Two tubes lie side by side at the bottom of a show spacecraft's body, and the 13 mm posts that hold it up have to pass between them. Each tube fills 600 mm between end plates, on sprung plugs for bores of 85.6 to 86.7 mm; its axis lies 45.4 mm to one side of the posts' axes, which cross it at right angles 111 and 506 mm from the front end. A thin cover sheet at each post is held to the tube's lowest line by 2.9 mm tapping screws, 32 mm before and behind the post, in blocks glued inside; the posts carry the body through a separate beam, so the tube bears only its own weight. Two a year, one for each side, painted and used indoors.

With 90 mm PVC pipe, the wall comes within 0.4 mm of the posts' centre line, so a 13 mm post would run 6.1 mm into it. I notch the pipe 6.6 mm deep and 16 mm long at both places, which leaves 0.5 mm at the post's side and 1.5 mm before and behind it. The notch breaks through the 1.8 mm wall. That is acceptable here, because the posts' load goes past the tube.

The left and right tubes would be mirror images. I avoid a second version by drilling the 2.2 mm screw pilots on two opposite lines, 90° either side of the notches. Turned half round, the same tube serves the other side, and its four upper holes stay unused inside the body.

The pipe is sawn to 600 mm, notched, drilled and painted. No tooling is needed.

CAD program (build123d, mm):

```python
"""Keel tube, drawn standing on its front end: z runs along its axis to the rear, the notches face +x, and the screw lines lie at +y and -y, one of them lowest when the tube is fitted."""

from functools import cache
from build123d import *

X, Y, Z = Vector(1, 0, 0), Vector(0, 1, 0), Vector(0, 0, 1)
BASE = (Align.CENTER, Align.CENTER, Align.MIN)


def at(origin, z=Z, x=None):
    """A place: where a piece's origin, z axis and x axis lie."""
    return Plane(Vector(origin), x_dir=x if x is not None else Y if abs(z.X) > 0.9 else X, z_dir=z).location


TAPPING_PILOT = 2.2
POST_X = (111, 506)
SADDLE_SCREW_X = (-32, 32)
BODY_L = 600
TUBE_D = 90
TUBE_WALL = 1.8
NOTCH_W = 16
NOTCH_DEPTH = 6.6


def outline(points, plane=Plane.XY):
    """A sketch through corners (x, y); a third number rounds the corner, or chamfers it if it is negative."""
    corners = [p[:2] for p in points]
    if sum(a[0] * b[1] - b[0] * a[1] for a, b in zip(corners, corners[1:] + corners[:1])) < 0:
        corners.reverse()
    with BuildSketch(plane) as sketch:
        Polygon(*corners, align=None)
        for x, y, size in (p for p in points if len(p) == 3):
            corner = sketch.vertices().sort_by_distance((x, y, 0))[0]
            fillet(corner, size) if size > 0 else chamfer(corner, -size)
    return sketch.sketch


def half_section(*points):
    """The sketch (radius, z) that a round piece is revolved from."""
    return outline(list(points), Plane.XZ)


@cache
def hole_tool(*points):
    with BuildPart() as tool:
        revolve(half_section(*points), Axis.Z)
    return tool.part


def drill(d, depth, point=False):
    """A hole down from each current location, with the drill's point if it is blind."""
    add(hole_tool((0, 0), (d / 2, 0), (d / 2, -depth), (0, -depth - 0.3 * d * point)), mode=Mode.SUBTRACT)


def rod(d, length, wall=0):
    with BuildPart() as stock:
        Cylinder(d / 2, length, align=BASE)
        if wall:
            Cylinder(d / 2 - wall, length, align=BASE, mode=Mode.SUBTRACT)
    return stock.part


@cache
def make_tube():
    return rod(TUBE_D, BODY_L, TUBE_WALL)


def on_tube(z, angle):
    return Rot(0, 0, angle) * at((TUBE_D / 2, 0, z), X)


@cache
def make_keel_tube():
    with BuildPart() as tube:
        add(make_tube())
        with Locations(*[(TUBE_D / 2, 0, x) for x in POST_X]):
            Box(2 * NOTCH_DEPTH, TUBE_D, NOTCH_W, mode=Mode.SUBTRACT)  # the posts pass here
        with Locations(*[on_tube(post + x, side) for post in POST_X for x in SADDLE_SCREW_X for side in (90, 270)]):
            drill(TAPPING_PILOT, 4)
    return tube.part


result = make_keel_tube()
```
